This cup joins a wearer's stump to the rigid forearm shell of a prosthetic arm, and 120 are needed a year, each to its own scan. Distances run from the hand's base toward the elbow. Two M4 screws hold the cup to the shell at 226 and 232 mm, one on each side, 22 mm above the forearm's axis; their flat nuts, with a rim 10 mm across and 1.4 mm thick and a neck 6.6 mm across that stands 1.4 mm into the cup's wall, go on the skin side. The shell also offers a conical seat, 46.4 mm wide at 136 mm and 48.9 mm at 146 mm, centred 6 mm above the axis. Seventeen skin contacts, 9.4 mm domes on M3 studs, sit at 152 and 168 mm in eight rows 45 degrees apart, with one more at 160 mm. With 20 kg on the palm the seat takes 710 N and the screws 514 N together. The cup must spring open over the elbow and be worn all day against sweating skin.

Every cup is different, so it is printed in PA12 straight from the scan, with no cast or mould. PA12 is tough enough to flex each time the arm goes on.

The cup's wall is only 1.2 mm, so it gives with the muscles. Beyond the shell's edge the brim is thicker, about 2.65 mm, and its two wings reach up to hold above the elbow. A square edge would dig into the skin that the brim presses on all day, so both its corners are rounded to a radius of 1 mm. Round each screw a pad thickens the wall to 1.6 mm and seats the nut in a shallow recess 10.2 mm wide; the nut still stands about 1 mm proud inside.

On the closed end stands a cone from 48.5 to 46 mm. It enters the shell's seat with 0.4 mm of play on the diameter and takes the 710 N, so the shell can't hinge on the two screws. Each contact has a 3.4 mm hole, a shallow 9.8 mm recess for the dome's edge and a flat boss outside for its nut. With a boss only 7.6 mm wide, enough for the nut, the flat recess would leave about 0.5 mm of the curved wall beside it, too thin for a printed cup that flexes. The bosses are therefore 12 mm wide, which keeps over 1 mm. The inside is otherwise the scan's own surface.

The model, in FreeCAD:

```python
"""Inner socket. A thin, springy cup for the stump; its thicker brim has two wings that hold above the elbow, and a cone on its closed end stands in the shell's seat.
X runs from the hand's base toward the fingers, so distances toward the elbow are negative here; Z points up."""

import math
import FreeCAD as App
import Part
from FreeCAD import Vector

FOREARM = ((-308, -39, 30, 12, 73, (3, 2.6), 37, 2), (-275, -40, 33, -1, 75, (3, 2.8), 32, 2), (-250, -42, 34, -14, 73, (3, 3), 25, 2), (-228, -42, 35, -20, 65, (2.7, 2.45), 19),
           (-208, -39, 37, -26, 54, (2.3, 2.1), 12), (-190, -42, 41, -33, 50, 2.1, 8), (-168, -45, 44, -37, 51, 2.1, 7), (-145, -45, 43, -37, 48, 2.1, 6),
           (-115, -41, 40, -35, 43, 2.1, 4), (-80, -35, 34, -32, 36, 2, 2), (-45, -28, 28, -28, 28, 2, 0), (-24, -27, 27, -27, 27, 2, 0), (-4, -27, 27, -27, 27, 2, 0))
STUMP = FOREARM[:4] + ((-208, -38.3, 36, -24.1, 54, (2.3, 2.1), 12), (-190, -35, 35, -25, 45, 2.1, 10), (-168, -31, 31, -23, 39, 2, 8), (-120, -26, 26, -20, 32, 2, 6))  # the socket's closed end
VALLEYS, VALLEY_WIDTH = (-25.5, -7.3, 10.7), 3.5
STUMP_DOME = 26
SHELL_WALL = 2.5
TRIM_CENTRE, WING_ANGLE = 25, 92
SHELL_TRIM = ((0, -199), (27, -204), (55, -211), (65, -230), (70, -251), (80, -270), (93, -283), (112, -258), (135, -222), (160, -211), (180, -209), (-155, -210), (-130, -213), (-120, -228),
              (-119, -247), (-103, -263), (-92, -279), (-79, -268), (-69, -250), (-65, -232), (-68, -211), (-60, -198), (-35, -194))
SOCKET_TRIM = ((5, -215), (25, -220), (39, -231), (42, -244), (37, -254), (35, -261), (42, -269), (53, -278), (69, -291), (90, -299), (118, -268), (140, -238), (160, -229), (180, -227),
               (-155, -229), (-135, -236), (-126, -245), (-120, -255), (-104, -271), (-87, -292), (-70, -282), (-60, -264), (-51, -240), (-51, -222), (-43, -211), (-20, -211))
SOCKET_GAP, SOCKET_WALL, BRIM_SUNK, BRIM_NUT, BRIM_ROUND = 0.45, 1.2, 1.5, (-3.6, -2), 1
BRIM_SCREWS = ((-226, 22, -1), (-232, 22, 1))
CUP_PILOT = ((48.5, -146), (46, -136))
ELECTRODE_ROWS = tuple(22.5 + 45 * k for k in range(8))
ELECTRODES = tuple((x, angle) for angle in ELECTRODE_ROWS for x in (-168, -152)) + ((-160, 180),)  # eight pairs and a reference


def sin(degrees):
    return math.sin(math.radians(degrees))


def cos(degrees):
    return math.cos(math.radians(degrees))


def spline(through, first, last):
    """A cubic spline through points at parameters 0, 1, 2 and so on; first and last are its derivatives at the ends."""
    n = len(through) - 1
    slopes, factors = [first], [0]
    for k in range(1, n):
        factors.append(1 / (4 - factors[-1]))
        slopes.append(((through[k + 1] - through[k - 1]) * 3 - slopes[-1]) * factors[-1])
    slopes.append(last)
    for k in range(n - 1, 0, -1):
        slopes[k] = slopes[k] - slopes[k + 1] * factors[k]
    inner = [through[k] * 2 - through[k + 1] + (slopes[k] * 2 + slopes[k + 1]) * (1 / 3) for k in range(1, n)]
    poles = [through[0], through[0] + first * (1 / 3), *inner, through[-1] - last * (1 / 3), through[-1]]
    curve = Part.BSplineCurve()
    curve.buildFromPolesMultsKnots(poles, [4] + [1] * (n - 1) + [4], [float(k) for k in range(n + 1)], False, 3)
    return curve


def section(x, y0, y1, z0, z1, above, below, mid, tilt, dip, flute, points=12):
    """The outline across X, widest at height mid. above, below: 2 an ellipse, 5 nearly square.
    The top rises by tilt toward y1 and sinks by dip in its middle; flute is the depth of grooves at VALLEYS; this cup has none."""
    edges = []
    for high, power, top in ((z1 - mid, above, 1), (z0 - mid, below, 0)):
        fine = []
        for k in range(241):
            u = math.copysign(abs(cos(k * 0.75)) ** (2 / power), 120 - k)
            y, rise = (y0 + y1 + (y1 - y0) * u) / 2, abs(sin(k * 0.75)) ** (2 / power) if 0 < k < 240 else 0
            valley = flute * sum(math.exp(-abs((y - at) / VALLEY_WIDTH) ** 1.6) for at in VALLEYS)
            fine.append(Vector(x, y, mid + rise * (high + (tilt * u - dip * (1 - u * u) ** 2 - valley / 3 if top else valley))))
        run = [0]
        for a, b in zip(fine, fine[1:]):
            run.append(run[-1] + (b - a).Length)
        through = [fine[0]]
        for k in range(1, points):
            s = run[-1] * k / points
            i = next(j for j, r in enumerate(run) if r > s) - 1
            through.append(fine[i] + (fine[i + 1] - fine[i]) * ((s - run[i]) / (run[i + 1] - run[i])))
        through.append(fine[-1])
        ways = [Vector(0, 0, math.copysign(run[-1] / points, way * high)) for way in (1, -1)]
        edges.append(spline(through, *ways).toShape())
    return Part.Wire(edges)


def filled(row):
    """A row with what it leaves off."""
    fullness = row[5] if isinstance(row[5], tuple) else (row[5], row[5])
    return (*row[:5], *fullness, row[6] if len(row) > 6 else (row[3] + row[4]) / 2, *(*row[7:], 0, 0, 0)[:3])


def dome(row, depth):
    """Rows that close an end over depth."""
    x, y0, y1, z0, z1, above, below, mid = row[:8]
    y = (y0 + y1) / 2
    return [(x + depth * (1 - math.sqrt(1 - f * f)), y + (y0 - y) * f, y + (y1 - y) * f, mid + (z0 - mid) * f, mid + (z1 - mid) * f, above, below, mid, 0, 0, 0)
            for f in (0.1, 0.25, 0.4, 0.55, 0.7, 0.8, 0.9, 0.96, 1)]


def even(rows, count):
    """Rows at even steps, on curves through the given ones that never overshoot them."""
    steps = [math.hypot(b[0] - a[0], max(abs(v - u) for u, v in zip(a[1:5], b[1:5]))) for a, b in zip(rows, rows[1:])]
    rates = [[(v - u) / h for u, v in zip(a, b)] for a, b, h in zip(rows, rows[1:], steps)]
    slopes = [rates[0], *([2 * p * q / (p + q) if p * q > 0 else 0 for p, q in zip(a, b)] for a, b in zip(rates, rates[1:])), rates[-1]]
    out = []
    for i in range(count):
        s, k = i * sum(steps) / (count - 1), 0
        while k < len(steps) - 1 and s > steps[k]:
            s, k = s - steps[k], k + 1
        t, h = s / steps[k], steps[k]
        out.append([(1 + 2 * t) * (1 - t) ** 2 * a + t * (1 - t) ** 2 * h * p + t * t * (3 - 2 * t) * b + t * t * (t - 1) * h * q
                    for a, b, p, q in zip(rows[k], rows[k + 1], slopes[k], slopes[k + 1])])
    return out


def laid(rows, wall=0, start=0, end=0, count=18):
    """The rows of a body, wall further in, with domes of depth start and end."""
    rows = [filled(r) for r in rows]
    near = [(rows[max(k - 1, 0)], rows[min(k + 1, len(rows) - 1)]) for k in range(len(rows))]
    rows = [(r[0], *(r[i] + wall * math.hypot(1, (b[i] - a[i]) / (b[0] - a[0])) * (1 if i % 2 else -1) for i in range(1, 5)), *r[5:]) for r, (a, b) in zip(rows, near)]
    if start:
        rows = dome((rows[0][0] + wall, *rows[0][1:]), start - wall) + rows[1:]
    if end:
        rows = rows[:-1] + dome((rows[-1][0] - wall, *rows[-1][1:]), wall - end)[::-1]
    return even(rows, count)


def body(rows, wall=0, start=0, end=0, count=18, points=12):
    """A smooth solid along X through rows; with wall, the same solid so much further in (further out, if negative)."""
    return Part.makeLoft([section(*r, points) for r in laid(rows, wall, start, end, count)], True, False, False, 8)


def seat(solid, start, way):
    """The point where a ray from inside leaves a solid, and the outward normal there."""
    ray = Part.makeLine(start, start + way * 200).common(solid)
    hit = max(ray.Vertexes, key=lambda v: v.Point.dot(way))
    face = min(solid.Faces, key=lambda f: f.distToShape(hit)[0])
    return hit.Point, face.normalAt(*face.Surface.parameter(hit.Point))


def forearm_body(wall=0):
    return body(FOREARM, wall, count=30, points=16)


def stump_body(wall=0):
    return body(STUMP, SHELL_WALL + SOCKET_GAP + wall, end=STUMP_DOME, count=26, points=16)


def core(radius):
    """A rod within the socket's hollow, past the inner rim of the trim surfaces."""
    return Part.makeCylinder(radius, 150, Vector(-330, 0, TRIM_CENTRE), Vector(1, 0, 0))


def split_at_trim(shape, trim, gap=0):
    """The parts of a shape behind and ahead of a trim line, moved clear of it and of its two wings by gap."""
    line = [(angle + 1.5 * gap * math.tanh((angle - math.copysign(WING_ANGLE, angle)) / 10), x - gap) for angle, x in trim]
    rings = []
    for r in (4, 85):
        ring = Part.BSplineCurve()
        ring.interpolate(Points=[Vector(x, r * sin(angle), TRIM_CENTRE + r * cos(angle)) for angle, x in line],
                         PeriodicFlag=True, Parameters=[float(k) for k in range(len(trim) + 1)])
        rings.append(ring)
    surface = rings[0].makeRuledSurface(rings[1]).toShape()
    parts = sorted(shape.generalFuse([surface])[0].Solids, key=lambda s: s.CenterOfMass.x)
    return parts[0], parts[-1]


def brim_seat(solid, x, z, side):
    point, normal = seat(solid, Vector(x, 0, z), Vector(0, side, 0))
    return point - normal * 0.3, normal


def electrode_seat(solid, x, angle):
    """On the inside of the socket, with the normal pointing outward."""
    point, normal = seat(solid, Vector(x, 0, 7), Vector(0, sin(angle), cos(angle)))
    return point + normal * 0.2, normal


def cup_pilot():
    """The cone on the socket's closed end."""
    (d0, rear), (d1, front) = CUP_PILOT
    return Part.makeCone(d0 / 2, d1 / 2, front - rear, Vector(rear, 0, STUMP[-1][6]), Vector(1, 0, 0))


def cylinders(seats, radius, low, high):
    """A cylinder at each seat, from low to high along its normal."""
    return [Part.makeCylinder(radius, high - low, point + normal * low, normal) for point, normal in seats]


forearm = forearm_body()
hollow = stump_body(SOCKET_WALL)
brim = [(point + normal * BRIM_NUT[0], normal) for point, normal in (brim_seat(forearm, *at) for at in BRIM_SCREWS)]
electrodes = [electrode_seat(hollow, *at) for at in ELECTRODES]

socket, _ = split_at_trim(forearm_body(BRIM_SUNK).cut(core(6)), SHELL_TRIM, 0.8)
socket = socket.fuse(stump_body())
socket = socket.fuse(cup_pilot())
_, socket = split_at_trim(socket.cut(core(7)), SOCKET_TRIM)
socket = socket.fuse(cylinders(brim, 6, 0, BRIM_NUT[1] - BRIM_NUT[0]))
socket = socket.fuse(cylinders(electrodes, 6, 0, 2))  # wider than the recess inside, so that the curved wall keeps over 1 mm at the recess's edge
socket = socket.cut(hollow)

# the brim's edge lies on skin: both corners of the trimmed face are rounded, and only its short seam is left out
angle, x = SOCKET_TRIM[0]
on_edge = Part.Vertex(seat(forearm_body(BRIM_SUNK + 1), Vector(x, 0, TRIM_CENTRE), Vector(0, sin(angle), cos(angle)))[0])
trimmed = min(socket.Faces, key=lambda f: f.distToShape(on_edge)[0])
socket = socket.makeFillet(BRIM_ROUND, [e for e in trimmed.Edges if e.Length > 5])

socket = socket.cut(cylinders(electrodes, 4.9, -2, 0))
socket = socket.cut(cylinders(electrodes, 1.7, -4, 4))
socket = socket.cut(cylinders(brim, 5.1, -3, 0))
socket = socket.cut(cylinders(brim, 3.4, -4, 4))

result = socket
Part.show(result)
```
